- On the road, this holds one folded arm of a spraying quadcopter to the hinge of the next arm. It is swung out by hand, and the arm is pushed in.
- Datum: the clip's vertical pivot, at the height of the arm's axis.
- Pivot: a boss 20 mm high and about 8.4 mm across, with an M3 bolt through it.
- Folded arm: a horizontal tube, 35 mm outside, whose axis passes 55.5 mm from the pivot, square to the clip's length. It comes in from the far end.
- A soft liner, 2.5 mm thick, lies between clip and tube.
- The arm pulls outward with 30 N in a 2 g knock.
- Swing: 41°. Stowed, the clip leans 11° away from its own arm, whose 56 mm grip has its axis 29 mm from the pivot and starts 21 mm beyond it.
- Outdoors, dust and spray; 2,400 a year.

A snap that opens at every trip needs a tough plastic, so I choose unfilled PA6; glass fibre would make the jaws stiff and brittle. The clip is moulded flat, with the jaws' outline in the parting plane, so the C opens without side cores.

The jaws have a 39.6 mm bore for tube and liner, and close to 36 mm at the mouth. With the liner in, that leaves 31 mm for a 35 mm tube, a catch of 2 mm on each side. They are 4.8 mm deep, and flare beyond the catch to lead the tube in.

That catch alone doesn't hold the 30 N. PA6 that has taken up moisture has a modulus of about 1,200 MPa, so each jaw spreads by 2 mm under some 14 N, and the tube rides out at about 5 N without friction, or 20 N with a dry liner (friction 0.6). So both jaw tips run on to 79 mm from the pivot, where they are still 4.2 mm deep, and are drilled in line at 3.2 mm, upright and 75.5 mm from the pivot. A headed 3 mm pin of stainless steel, 60 mm long, with a spring clip, then shuts the mouth, 1 mm in front of the tube. On the 50 mm between the tips, 30 N bends it with 140 MPa; the steel yields at about 200.

The tips are level outside, 55.2 mm over all, for the drill, the pin's head and the spring clip. The pin goes in from below and takes its spring clip on top, because a folded propeller blade lies about 10 mm above its end. In flight it stays in the tips of the stowed clip.

The clip is 7 mm thick, which clears the grip when stowed. Toward the pivot it spreads into two eyes, 31 mm over all, that straddle the boss and keep the clip from drooping. The eyes are drilled in line at 3.2 mm. Pockets 2.2 mm deep on both faces leave a thin web and keep the thick neck from sinking.

CAD program (CadQuery, mm):

```python
"""Parking clip."""

import cadquery as cq

TUBE_D = 35
CLOSE = 3.2
CLIP_REACH = 55.5
CLIP_T = 7
CLIP_BOSS = 10
CLIP_EYE = 15.5
LINER_T, CLIP_JAW, CLIP_CATCH, CLIP_GRIP, CLIP_TIP = 2.5, 4.8, 2, 0.2, 16  # the jaws squeeze the parked tube, but their catch alone doesn't keep it against a knock of 2 g
CLIP_PIN_X, CLIP_PIN_SEAT, CLIP_END = 20, 27.6, 23.5  # from the tube's axis: a 3 mm pin that shuts the mouth, the tips' level outside, and their end


def outline(corners):
    """A closed wire through corners (u, v) or (u, v, radius)."""
    wire = cq.Wire.makePolygon([cq.Vector(c[0], c[1], 0) for c in corners], close=True)
    for u, v, *radius in corners:
        if radius:
            corner = min(wire.Vertices(), key=lambda p: (p.Center() - cq.Vector(u, v, 0)).Length)
            wire = wire.fillet2D(radius[0], [corner])
    return wire


def clip_mouth(sketch, liner=0):
    """Cuts the room for the neighbour's tube, which snaps past a catch on each side; wider by the liner."""
    throat = TUBE_D / 2 - CLIP_CATCH + liner
    corners = [(0, -throat), (9.5, -throat), (25, -throat - 6), (25, throat + 6), (9.5, throat), (0, throat)]
    return (
        sketch.push([(CLIP_REACH, 0)])
        .circle(TUBE_D / 2 - CLIP_GRIP + liner, mode="s")
        .reset()
        .face(outline([(CLIP_REACH + u, v) for u, v in corners]), mode="s")
    )


def clip_moulding():
    back = TUBE_D / 2 - CLIP_GRIP + LINER_T + CLIP_JAW
    profile = (
        cq.Sketch()
        .face(outline([(-3.5, -CLIP_EYE), (12, -CLIP_EYE, 4), (30, -8, 8), (42, -13), (42, 13), (30, 8, 8), (12, CLIP_EYE, 4), (-3.5, CLIP_EYE), (-3.5, CLIP_BOSS),
                       (5.5, CLIP_BOSS), (5.5, -CLIP_BOSS), (-3.5, -CLIP_BOSS)]))
        .push([(CLIP_REACH, 0)])
        .circle(back)
        .reset()
        .face(outline([(CLIP_REACH + 5, 2.5 - back), (CLIP_REACH + CLIP_TIP, -CLIP_PIN_SEAT), (CLIP_REACH + CLIP_END, -CLIP_PIN_SEAT, 1),
                       (CLIP_REACH + CLIP_END, CLIP_PIN_SEAT, 1), (CLIP_REACH + CLIP_TIP, CLIP_PIN_SEAT), (CLIP_REACH + 5, back - 2.5)]))
    )
    profile = clip_mouth(profile, LINER_T).clean()
    part = cq.Workplane("XZ").placeSketch(profile).extrude(CLIP_T / 2, both=True, taper=0.6)

    pockets = [[(8, 1), (18, 1), (18, 10), (8, 12.5)], [(20, 1), (31.8, 1), (33, 7.2), (28, 6.2), (20, 9.2)]]
    recesses = cq.Sketch()
    for pocket in pockets:
        for s in (1, -1):
            recesses = recesses.face(outline([(u, s * v, 0.8) for u, v in pocket]))
    for side in (1, -1):
        part = part.cut(cq.Workplane("XZ", origin=(0, side * CLIP_T / 2, 0)).placeSketch(recesses).extrude(side * 2.2))
    return part


# through the eye and both jaw tips
bores = (
    cq.Workplane("XY")
    .pushPoints([(0, 0), (CLIP_REACH + CLIP_PIN_X, 0)])
    .circle(CLOSE / 2)
    .extrude(CLIP_PIN_SEAT + 1, both=True)
)

result = clip_moulding().cut(bores)
```
